Two props stand at the front of a driverless truck's body, either side of the steered wheel, and tie the deck's front edge to the base plate. 2,000 a year are needed.

Measure y from the inner face of the front cover, rearward, and z from the floor. The base plate's top is at z = 35 and reaches forward to y = 26. The deck's underside is at z = 280. A bumper beam, 28 mm deep and 20 mm high, lies against the cover side from y = 0 to 28 and z = 74 to 94. It bears on the prop, is held there by one M6 screw on its mid-height, and must come off to the front. In a collision it may press with 3.9 kN on one prop: the laden truck, 1480 kg, is then stopped from its docking speed of 0.1 m/s by 12 mm of rubber, while the drive wheel still pushes with its peak of 1.33 kN. The cover itself is held by an M5 screw at z = 123.

The beam has to pass in front of the prop while the cover, higher up, has to touch it, so the prop is stepped. Up to z = 100 its front face stands 28 mm back, as the beam's seat. Above that it comes forward to the cover. The step clears the top of the beam by 6 mm.

It is cut from 20 mm S355 plate, which leaves room to tap M5 and M6 into the front edge. The foot is 30 mm deep and the upper part 58 mm.

With the whole 3.9 kN on one prop, 49 mm above its foot in a span of 245, the moment is 153 N m. On a 20 x 30 mm section that is 51 MPa, and still under 75 with the screw hole taken off; plate of this thickness yields at 345.

The two threads are tapped in a jig after the frame is welded, so that both props present their screws in line.

CAD program (build123d, mm):

```python
"""Pillar."""

import math
from functools import cache
from build123d import *

FRONT = -340
SKIN = 2
INSIDE_FRONT = FRONT + SKIN
FOOT_SCREW_Z = 123
BEAM_Z = 74
BEAM_DEEP = 28
HEAVY = 20
BASE_Z = 15
BASE_TOP = BASE_Z + HEAVY
DECK_TOP = 300
DECK_UNDER = DECK_TOP - HEAVY
PILLAR_DEEP = 58
PITCH = {3: 0.5, 4: 0.7, 5: 0.8, 6: 1, 8: 1.25, 10: 1.5, 12: 1.75}  # ISO 261
X = Vector(1, 0, 0)
Z = Vector(0, 0, 1)
CUT = Mode.SUBTRACT


def outline(*corners):
    """A polygon; a corner's third number rounds it."""
    with BuildSketch() as face:
        Polygon(*[corner[:2] for corner in corners], align=None)
        for x, y, *radius in corners:
            if radius and radius[0]:
                fillet(face.vertices().sort_by_distance((x, y, 0))[0], radius[0])
    return face.sketch


def profile(*corners):
    """Half the section of a round piece, as (radius, z)."""
    return Plane.XZ * outline(*corners)


def facing(at, way):
    """A place whose z axis points that way."""
    return Plane(at, z_dir=way).location


@cache
def blind(d, depth, core=0):
    """A hole from z = 0 down to its drill's point; a tapped one runs on at its core size for three pitches."""
    end, r = (depth + 3 * PITCH[d], (d - PITCH[d]) / 2) if core else (depth, d / 2)
    step = [(d / 2, -depth), (r, -depth)] if core else []
    with BuildPart() as hole:
        revolve(profile((0, 0), (d / 2, 0), *step, (r, -end), (0, -end - r / math.tan(math.radians(59)))), Axis.Z)
    return hole.part


def tapped(d, depth):
    return blind(d, depth, core=1)


BEAM_BACK, BEAM_MID = INSIDE_FRONT + BEAM_DEEP, BEAM_Z + HEAVY / 2


@cache
def make_pillar():
    """Props the deck's front, backs the bumper beam and takes a screw of the cover; drawn with y along x and z along y. The cover's inner face, y = 0 in the brief, lies at x = -338."""
    back, step = INSIDE_FRONT + PILLAR_DEEP, BEAM_Z + HEAVY + 6
    with BuildPart() as pillar:
        extrude(outline((BEAM_BACK, BASE_TOP), (back, BASE_TOP), (back, DECK_UNDER), (INSIDE_FRONT, DECK_UNDER), (INSIDE_FRONT, step), (BEAM_BACK, step, 5)), HEAVY, dir=Z)
        with Locations(facing((INSIDE_FRONT, FOOT_SCREW_Z, HEAVY / 2), -X)):
            add(tapped(5, 12), mode=CUT)
        with Locations(facing((BEAM_BACK, BEAM_MID, HEAVY / 2), -X)):
            add(tapped(6, 14), mode=CUT)
    return pillar.part


result = make_pillar()
```
